- Closes the end of a wing section where two sections meet, and supports the skin's edge there.
- Datum: leading edge on the flat underside; y aft, z up; the rib's middle plane is 7.5 mm from the joint.
- Section: chord 345 mm, crest 43 mm high at y 99. The skin is 0.3 mm thick and glued on.
- Two spars pass through: 27 mm at (100, 21.6) and 12 mm at (232, 13.7).
- A 1 mm metal web is bonded to the face toward the joint, which must lie 2.5 mm from the joint. It reaches from y 80 to 244 and passes the skin's shear on to the spars.
- A connector body, 66 × 13 mm, passes through at (169, 20).
- A strap is held by an M3 screw on top at y 59. Its brass insert is 4.6 mm across and 5.7 mm long, and is glued in.
- Load: the skin brings 5.4 N/mm of shear along its edge. The strap only stops sliding.
- 400 a year, four on each aircraft.

The skin's edge wants a wide glue face, while the middle of the rib has little to do. That calls for a rim, a thin web and local thick places, which printed PA12 gives in one piece.

The rim is 10 mm wide, so its faces lie 2.5 and 12.5 mm from the joint. On that width 5.4 N/mm is about 0.5 MPa in the skin's glue. Rim and web are both 1.5 mm thick, with the web in the middle plane.

The glue to the metal web needs a wider face than the rim's own edge. Along the rear window the rim can pass its shear on only through this glue, and on a 1.5 mm edge 5.4 N/mm would make 3.6 MPa: seven times as much as in the skin's glue, and too much to trust to glue on nylon. So the rim has a lip along both faces from y 118 to 222, 2 mm thick and reaching 4 mm in from the rim's outer side. That brings the glue to 1.4 MPa, clears the connector and keeps one part for all four places.

Collars of the same 1.5 mm wall surround the spars over the full width. Their bores have 0.15 mm all round for glue.

Two windows open the web. The rear one, from y 118 to 222, lets the connector through.

Under the strap the pockets stop short and leave a post 10 mm wide. It takes a 4.7 mm hole, square to the sloping skin and ending 7.7 mm below its outer face, so the insert can sit below the surface.

The model, in CadQuery:

```python
"""Root rib. Closes a panel at the wing joint: a wide rim for the skin's glue, lips for the metal web's, and a post for the strap's insert.

Here x runs aft and y up from the datum (the brief's y and z); z runs along the span, from the rib's middle plane.
"""

import math
import cadquery as cq

BOND = 0.15  # glue line
INSERT_D, INSERT_L = 4.6, 5.7  # M3 insert for nylon
SKIN = 0.3  # the skin is stressed: with the ribs it is the wing's torsion box
WING_ARCS = [(12, 144, 2), (100, 32, 2), (560, 17.3, 119)]  # round the nose and aft over the top: radius, angle, flat that follows
WING_CREST = 43.25
MAIN_SPAR = (100, 21.6)
MAIN_SPAR_D = 27
REAR_SPAR = (232, 13.7)
REAR_SPAR_D = 12
RIB_END = 300
ROOT_RIB_W = 10
ROOT_RIB_WALL = 1.5
ROOT_RIB_WINDOWS = ((16, 50), (118, 222))
ROOT_RIB_LIP_W, ROOT_RIB_LIP_T = 4, 2  # width from the rim's outer side


def wing_line(inset):
    """The arcs from the underside round the nose and back over the top, each as its first, middle and last point."""
    x, y, heading = WING_ARCS[0][0], inset, 180
    arcs = []
    for radius, angle, flat in WING_ARCS:
        r = radius - inset
        cx = x + r * math.sin(math.radians(heading))
        cy = y - r * math.cos(math.radians(heading))
        headings = [math.radians(heading - turn) for turn in (0, angle / 2, angle)]
        arcs.append([(cx - r * math.sin(h), cy + r * math.cos(h)) for h in headings])
        heading -= angle
        x = arcs[-1][2][0] + flat * math.cos(math.radians(heading))
        y = arcs[-1][2][1] + flat * math.sin(math.radians(heading))
    return arcs


def aerofoil(inset, width, start=-10, end=RIB_END):
    """The wing's section, set in from its outer face, between two places on the chord."""
    outline = cq.Workplane("XY").moveTo(RIB_END, inset)
    for first, middle, last in wing_line(inset):
        outline = outline.lineTo(*first).threePointArc(middle, last)
    slope = math.tan(math.radians(180 - sum(angle for _, angle, _ in WING_ARCS)))
    tail = (RIB_END, last[1] + (RIB_END - last[0]) * slope)
    span = cq.Workplane("XY").box(end - start, 4 * WING_CREST, width).translate(((start + end) / 2, 0, 0))
    return outline.lineTo(*tail).close().extrude(width / 2, both=True).intersect(span)


def rib_window(span, band):
    return aerofoil(band, ROOT_RIB_W, *span).edges("|Z").edges("<X or >X").fillet(3.5)


def spars(gap):
    return (
        cq.Workplane("XY")
        .moveTo(*MAIN_SPAR).circle(MAIN_SPAR_D / 2 + gap)
        .moveTo(*REAR_SPAR).circle(REAR_SPAR_D / 2 + gap)
        .extrude(ROOT_RIB_W, both=True)
    )


# the short flat behind the nose
WING = wing_line(0)
(x0, y0), (x1, y1) = WING[1][2], WING[2][0]
STRAP_SEAT = ((x0 + x1) / 2, (y0 + y1) / 2, 0)
STRAP = cq.Plane(origin=STRAP_SEAT, xDir=(0, 0, 1), normal=(y0 - y1, x1 - x0, 0))

rib = aerofoil(SKIN + BOND, ROOT_RIB_W)
for window in ROOT_RIB_WINDOWS:
    rib = rib.cut(rib_window(window, SKIN + BOND + ROOT_RIB_WALL))
rib = rib.cut(spars(BOND))

# pockets on both sides of the web, round the spars' collars and the strap's post
post = cq.Workplane("XY").box(ROOT_RIB_W, 4 * INSERT_L, ROOT_RIB_W).translate(STRAP_SEAT)
pocket = (
    aerofoil(SKIN + BOND + ROOT_RIB_WALL, (ROOT_RIB_W - ROOT_RIB_WALL) / 2, 0, RIB_END - 14)
    .cut(spars(BOND + ROOT_RIB_WALL))
    .cut(post)
)
# lips along the rear window take the metal web's glue
lips = aerofoil(SKIN + BOND, ROOT_RIB_LIP_T, *ROOT_RIB_WINDOWS[1]).cut(
    aerofoil(SKIN + BOND + ROOT_RIB_LIP_W, ROOT_RIB_LIP_T)
)
for side in (1, -1):
    rib = rib.cut(pocket.translate((0, 0, side * (ROOT_RIB_W + ROOT_RIB_WALL) / 4)))
    rib = rib.union(lips.translate((0, 0, side * (ROOT_RIB_W - ROOT_RIB_LIP_T) / 2)))

bore = cq.Workplane(STRAP).circle(INSERT_D / 2 + 0.05).extrude(-(INSERT_L + 2))
result = rib.cut(bore)
```
